On a toy robot's head turns a lit, aeroplane-shaped propeller in two halves. This is the lower one; it carries the lamps and takes the drive. Datum: joint plane of the halves, spin axis.

- Drive: a gear hub ends in a flat 15.5 mm below the joint. Two sprung fingers rise from it, together 3.7 × 4.7 mm at the root, with 0.5 mm barbs whose undersides lie 3.25 mm below the joint. Two wires rise between them. It must snap on without tools.
- Head: its surface lies 9.5 mm below the joint, with a hole of 8.7 mm for the drive.
- Lamp strip: 69 × 6 × 0.8 mm, underside 0.9 mm below the joint, 1.7 mm holes at 28.5 mm each side.
- Upper half: span 84.6 mm, cemented on; 1.6 mm sockets at 28.5 and 37 mm each side.
- 600 rpm; 6 N mm when held.
- Clear blue, lit from inside; 200,000 a year.

The light has to come through, and children will catch the wings, so I choose clear blue polycarbonate with a thin 1.1 mm wall.

A stem of about 8 mm reaches down through the head's hole to the flat of the gear hub. Its socket is 3.8 × 4.8 mm, so its flat sides carry the 6 N mm, and the wires have room between the fingers. The mouth is flared to guide the barbs in. They spring out over the floor of the bowl, 3.4 mm below the joint, with 0.15 mm to spare. The foot of the stem is rounded under the bowl, where a bent wing would crack it.

Four studs stand in the wings. Their shoulders lie 0.9 mm below the joint, with 1.5 mm pegs on top. The inner pair carries the strip, and its pegs pass through it into the upper half. The outer pair stands beyond the strip's ends and locates only the upper half. The wings get shallower toward the tips, from a bowl 4.5 mm deep, which stays 5 mm clear of the head.

The part in build123d (millimetres):

```python
"""Propeller bottom."""

import math
from build123d import *

LEFT, RIGHT = 1, -1  # the robot's own left is +x
THIN = 1.5  # twice the corner radius of the stem's socket
DRAFT = 0.6  # bosses, ribs and bores
SHELL_DRAFT = 1.5
CORNER = THIN / 2
PILLOW = ((0, 0), (0, 0.63), (0.33, 0.98), (0.94, 1))  # the curve of the edges of wings, nose and tail: share of the drawing in, and of the depth
FIT = 0.1  # gap round a trapped piece
HEAD_Z = 159.5
PROP_Z = 205.5
HUB_R, HUB_TOP, HUB_BOTTOM = 11.3, 14, -4.5
WING, WING_UP, WING_DOWN, WING_TAPER = ((6, -7.5, 0.8, 2), (42.3, -5.5, 4.5, 2), (42.3, 5.5, 4.5, 2), (6, 7.5, 0.8, 0.2)), 2.2, 4, -0.048
PROP_WALL = 1.1
TAIL_W = 9
TAIL_Y = (-19, -12)
TAILPLANE_Z = (4.5, 8)
NOSE_R, NOSE_Y = 3.6, 17
STEM_D = 8
STEM_SOCKET = (3.8, 4.8)
WING_STUDS = (28.5, 37)
STRIP_Z = -0.9
STRIP_HOLE = 1.7
STEM_Z = 30.5


def slope(degrees):
    return math.tan(math.radians(degrees))


def inset(points, by):
    """The polygon with each edge moved inward; by is one size, or one for each edge."""
    count = len(points)
    by = by if isinstance(by, list) else [by] * count
    turn = math.copysign(1, sum(a[0] * b[1] - b[0] * a[1] for a, b in zip(points, (*points[1:], points[0]))))
    lines = []
    for a, b, move in zip(points, (*points[1:], points[0]), by):
        long = math.dist(a[:2], b[:2])
        nx, nz = -turn * (b[1] - a[1]) / long, turn * (b[0] - a[0]) / long
        lines.append((nx, nz, nx * a[0] + nz * a[1] + move))
    return [((c * e - b * f) / (a * e - b * d), (a * f - c * d) / (a * e - b * d)) for (a, b, c), (d, e, f) in zip((lines[-1], *lines), lines)]


def fore(u, v, w):
    """Outlines of pieces that are pulled along y are drawn in x and z."""
    return Vector(u, w, v)


def upright(u, v, w):
    return Vector(u, v, w)


def pin(at, d, start, end, draft=DRAFT, frame=fore):
    """A round boss or hole of diameter d at start, narrowing toward end (widening, if the draft is negative)."""
    base = Plane(frame(*at, start), z_dir=frame(0, 0, end - start))
    if not draft:
        return Solid.make_cylinder(d / 2, abs(end - start), base)
    return Solid.make_cone(d / 2, d / 2 - abs(end - start) * slope(draft), abs(end - start), base)


def turned(profile, axis=Axis.Z):
    """A profile of (radius, height) turned about an axis."""
    return Plane(axis.position, z_dir=axis.direction) * Solid.revolve(Face(Wire.make_polygon([(r, 0, h) for r, h in profile])), 360, Axis.Z)


def roots(part, plane):
    """The edges round the bosses and ribs that stand free on a flat face."""
    return [edge for face in part.faces().filter_by(plane) if abs(plane.to_local_coords(face.center()).Z) < 0.01 for wire in face.inner_wires() for edge in wire.edges()]


def pillow(outline, depth, side, wall=0.0, taper=(0, 0), frame=fore, past=0.4):
    """Half of a cushion-shaped body: the outline lies in the parting, and each edge draws in toward the full depth.
    taper: how the depth grows along the outline's two axes. With wall: the room inside, which reaches past the parting."""
    lengths = [math.dist(a[:2], b[:2]) for a, b in zip(outline, (*outline[1:], outline[0]))]
    low, sections = -past * bool(wall), []
    for drawn, rise in PILLOW:
        moves = [wall + slope(SHELL_DRAFT) * depth * rise + max(row[3] - 0.8 * max(wall, 0), 0) * drawn for row in outline]
        points = [frame(u, v, side * (low + (depth + taper[0] * u + taper[1] * v - wall - low) * rise)) for u, v in inset(outline, moves)]
        corners = [(p + (points[i - 1] - p) * (outline[i][2] / lengths[i - 1]), p, p + (points[(i + 1) % len(points)] - p) * (outline[i][2] / lengths[i])) for i, p in enumerate(points)]
        sections.append([span for a, b in zip(corners, (*corners[1:], corners[0])) for span in (a, (a[2], b[0]))])
    ends = [Face(Wire([Edge.make_bezier(*span) for span in section])) for section in (sections[0], sections[-1])]
    return Solid(Shell([*ends, *(Face.make_bezier_surface([list(span) for span in patch]) for patch in zip(*sections))])).fix()


def hub_skin(side, wall=0.0):
    """The propeller's dome (side 1) or the bowl beneath it (side -1)."""
    r, high, low = HUB_R - wall, (HUB_TOP if side > 0 else -HUB_BOTTOM) - wall, -0.4 * bool(wall)
    with BuildPart() as hub:
        with BuildSketch(Plane.YZ):
            with BuildLine():
                if side > 0:
                    Bezier((r, low), (r - 0.3, 0.62 * high), (0.62 * r, high), (0, high))
                    Polyline((0, high), (0, low), (r, low))
                else:
                    Bezier((r, -low), (r - 0.1, -0.8 * high), (r - 0.6, -high), (r - 2.5, -high))
                    Polyline((r - 2.5, -high), (0, -high), (0, -low), (r, -low))
            make_face()
        revolve(axis=Axis.Z)
    return hub.part


def propeller_skin(side, wall=0.0):
    """The bodies of a propeller half: hub, wings, nose and tail."""
    wing = pillow(WING, WING_UP, side, wall, frame=upright) if side > 0 else pillow(WING, WING_DOWN, side, wall, (WING_TAPER, 0), upright)
    nose = pillow(((-NOSE_R, 6, 0.5, 0.2), (NOSE_R, 6, 0.5, 2.2), (NOSE_R - 0.4, NOSE_Y, 2.8, 3), (0.4 - NOSE_R, NOSE_Y, 2.8, 2.2)), 6.5 if side > 0 else 2.6, side, wall, frame=upright)
    half, edge = TAIL_W / 2, 0.1 if side > 0 else 2.5
    tail = pillow(((-half, TAIL_Y[0], 2, edge), (half, TAIL_Y[0], 2, edge), (half, -6, 0.5, 0.2), (-half, -6, 0.5, edge)), TAILPLANE_Z[1] - 0.6 if side > 0 else 3.9, side, wall, frame=upright)
    return [hub_skin(side, wall), wing, Rot(0, 0, 180) * wing, nose, tail]


def stem_socket(less, start, end, draft=DRAFT):
    with BuildPart() as socket:
        for z in (start, end):
            with BuildSketch(Plane.XY.offset(z)):
                RectangleRounded(*(size - 2 * (less + (z - start) * slope(draft)) for size in STEM_SOCKET), CORNER - less)
        loft(ruled=True)
    return socket.part


def wing_studs():
    return [(hand * x, 0) for hand in (LEFT, RIGHT) for x in WING_STUDS]


end, peg = HEAD_Z + STEM_Z - PROP_Z, STRIP_HOLE / 2 - FIT
with BuildPart() as bottom:
    add(propeller_skin(-1))
    add(propeller_skin(-1, PROP_WALL), mode=Mode.SUBTRACT)
    add(pin((0, 0), STEM_D + 0.15, HUB_BOTTOM + 0.5, end, DRAFT, upright))
    fillet(roots(bottom.part, Plane.XY.offset(HUB_BOTTOM)), PROP_WALL / 2)
    add([Pos(*at, 0) * turned(((0, 1.1), (peg - 0.2, 1.1), (peg, 0.8), (peg, STRIP_Z), (1.8, STRIP_Z), (1.8, -2.5), (1.4, -3.3), (0, -3.7))) for at in wing_studs()])  # their pegs locate the strip and the top
    add([stem_socket(0, end, -1), stem_socket(-0.2, end, end + 0.4, 30)], mode=Mode.SUBTRACT)

result = bottom.part
```
